The front of a sliding drawer, into which eight fibre cassettes plug. Datum, drawer shut: the enclosure's front edge, mid-width, underside; y runs back, z up.
- Cassettes: centres x ±49.25, ±147.75, z 25.5, 62.5 at y 13.5; faces seat at y 15.5. Bodies 86.4 x 25, set 0.3 above centre, pass through, falling 3 degrees to the rear. On the right, a latch 12.4 high reaches 48.4 from centre; its barbs, 14.6 across, catch 1.75 behind the seat. Inverted cassettes must not enter.
- Drawer: floor top z 3.7, no wider than x ±198 ahead of y 19; walls' inner faces x ±201.5 from y 2, but below z 9 only from y 19.
- Enclosure: front edges at y 0, x ±215, are the drawer's stop; slide ends, x 203 to 214, are to be hidden. Cover's underside z 86.8.
- Lock screws' press-in ferrules, 5.5 mm, at x ±221.2, z 44.
- Plugging pushes a cassette forward with 40 N.
- 24,000 a year.

The barbs leave 1.75 mm, so 1.5 mm DC01 with 0.07 mm of powder on each face is the thickest common sheet that fits. I want that thickness: beside the latch slots, the necks between neighbouring windows are only 6.3 mm wide. At 40 N I expect about 110 MPa there, still to be tested, with yield beginning near 75 N on an upper cassette.

Windows are 87 x 25.7, with 0.3 mm each side of the body. The latch slot, 13 high, is on the right only, so an inverted cassette is blocked, and each barb catches 0.8 mm.

One stroke pierces all eight windows, which keeps their pitch true. Six brake bends follow. Cheeks run forward to wings that stop on the enclosure's edges, cover the slide ends and hold the ferrules. A foot 24 deep is spot welded to the drawer's floor. The top flange stiffens the panel, and falls 10 degrees as a ramp under a sagging cover.

The model, in FreeCAD:

```python
"""Front panel."""

import FreeCAD as App
import Part
from FreeCAD import Vector
from math import copysign, radians, tan

BOTH = (-1, 1)
HEIGHT = 88
MID = HEIGHT / 2
SHEET = 1.2
NOTCH_W = 400
PANEL_T, PANEL_R = 1.5, 1.5
PANEL_Y, PANEL_Z = 15.5, (1.5, 86)
WING_X, WING_CORNER = 226, 2
FLANGE_W, FLANGE_RELIEF_ZS = 393, (7.5, 81)
FOOT_D, TOP_D, TOP_Z = 24, 12, 85.5  # the foot is welded, and the top flange stiffens the panel against plugging
TOP_FALL = 10  # the top flange is a ramp for a cover that sags
BAY_PITCH_X, BAY_PITCH_Z = 98.5, 37
BAYS = [((i - 1.5) * BAY_PITCH_X, MID + j * BAY_PITCH_Z) for j in (0.5, -0.5) for i in range(4)]
WINDOW, WINDOW_R = (87, 25.7), 0.6
LATCH_WINDOW_X, LATCH_WINDOW_H = 48.7, 13  # on one side only, so that a cassette can't go in upside down
LOCK_X = 221.2
FERRULE_HOLE = 5.4
FLOOR_Z = 2.5
FACE_T = 2
CASSETTE_Y = PANEL_Y - FACE_T
SLOPE = 3
FALL = tan(radians(SLOPE))
WALL = 1.4
TRAY_LOW = -12.2
TRAY_RIM = 11.4


def bent(points, normal, thickness, radius):
    """Section of a bent sheet about its middle line."""
    curves = []
    # Up the left side of the middle line, then back along the other
    for path in (points, points[::-1]):
        legs = [(b - a).normalize() for a, b in zip(path, path[1:])]
        normals = [normal.cross(leg) for leg in legs]
        start = path[0] + normals[0] * (thickness / 2)
        for i, corner in enumerate(path[1:-1]):
            inward = (legs[i + 1] - legs[i]).normalize()
            turn = legs[i].cross(inward).dot(normal)
            side = copysign(1, turn)
            centre = corner + inward * ((radius + thickness / 2) / abs(turn))
            r = radius if turn > 0 else radius + thickness
            a = centre - normals[i] * (side * r)
            b = centre - normals[i + 1] * (side * r)
            curves += [Part.LineSegment(start, a), Part.Arc(a, centre - inward * r, b)]
            start = b
        end = path[-1] + normals[-1] * (thickness / 2)
        across = path[-1] - normals[-1] * (thickness / 2)
        curves += [Part.LineSegment(start, end), Part.LineSegment(end, across)]
    return Part.Face(Part.Wire([curve.toShape() for curve in curves]))


def window_z(y):
    """How far a bay's window lies above its cassette's centre, in a sheet at y."""
    return (TRAY_LOW + TRAY_RIM + WALL) / 2 - (y - CASSETTE_Y) * FALL


def window(x, z, width, height):
    """Cutter for a window with rounded corners, centred on x and z."""
    box = Part.makeBox(width, PANEL_T, height, Vector(x - width / 2, PANEL_Y, z - height / 2))
    corners = [e for e in box.Edges if abs(e.Length - PANEL_T) < 1e-6]
    return box.makeFillet(WINDOW_R, corners)


half = PANEL_T / 2
face, cheek = PANEL_Y + half, NOTCH_W / 2 + half
outline = [(-WING_X, -half), (-cheek, -half), (-cheek, face), (cheek, face), (cheek, -half), (WING_X, -half)]
panel = bent(
    [Vector(x, y, PANEL_Z[0]) for x, y in outline],
    Vector(0, 0, 1),
    PANEL_T,
    PANEL_R,
).extrude(Vector(0, 0, PANEL_Z[1] - PANEL_Z[0]))
wing_corners = [
    e for e in panel.Edges
    if abs(e.CenterOfMass.x) > WING_X - 0.01 and abs(e.Length - PANEL_T) < 1e-6
]
panel = panel.makeFillet(WING_CORNER, wing_corners)

# Foot and top flange, each between two reliefs
flat = NOTCH_W / 2 - PANEL_R
for edge, relief, z, depth, fall in zip(PANEL_Z, FLANGE_RELIEF_ZS, (FLOOR_Z + SHEET + half, TOP_Z - half), (FOOT_D, TOP_D), (0, TOP_FALL)):
    strip = Part.makeBox(2 * flat, PANEL_T, abs(relief - edge), Vector(-flat, PANEL_Y, min(edge, relief)))
    profile = [(face, relief), (face, z), (PANEL_Y + depth, z - (depth - half) * tan(radians(fall)))]
    flange = bent(
        [Vector(-FLANGE_W / 2, y, h) for y, h in profile],
        Vector(1, 0, 0),
        PANEL_T,
        PANEL_R,
    ).extrude(Vector(FLANGE_W, 0, 0))
    panel = panel.cut(strip).fuse(flange)

# Cassette windows, and holes for the lock screws
windows = [window(x, z + window_z(face), *WINDOW) for x, z in BAYS]
latch_windows = [
    window(x + LATCH_WINDOW_X / 2, z - (face - CASSETTE_Y) * FALL, LATCH_WINDOW_X, LATCH_WINDOW_H)
    for x, z in BAYS
]
lock_holes = [
    Part.makeCylinder(FERRULE_HOLE / 2, PANEL_T, Vector(s * LOCK_X, 0, MID), Vector(0, -1, 0))
    for s in BOTH
]
panel = panel.cut(windows).cut(latch_windows).cut(lock_holes)

result = panel.removeSplitter()
Part.show(result)
```
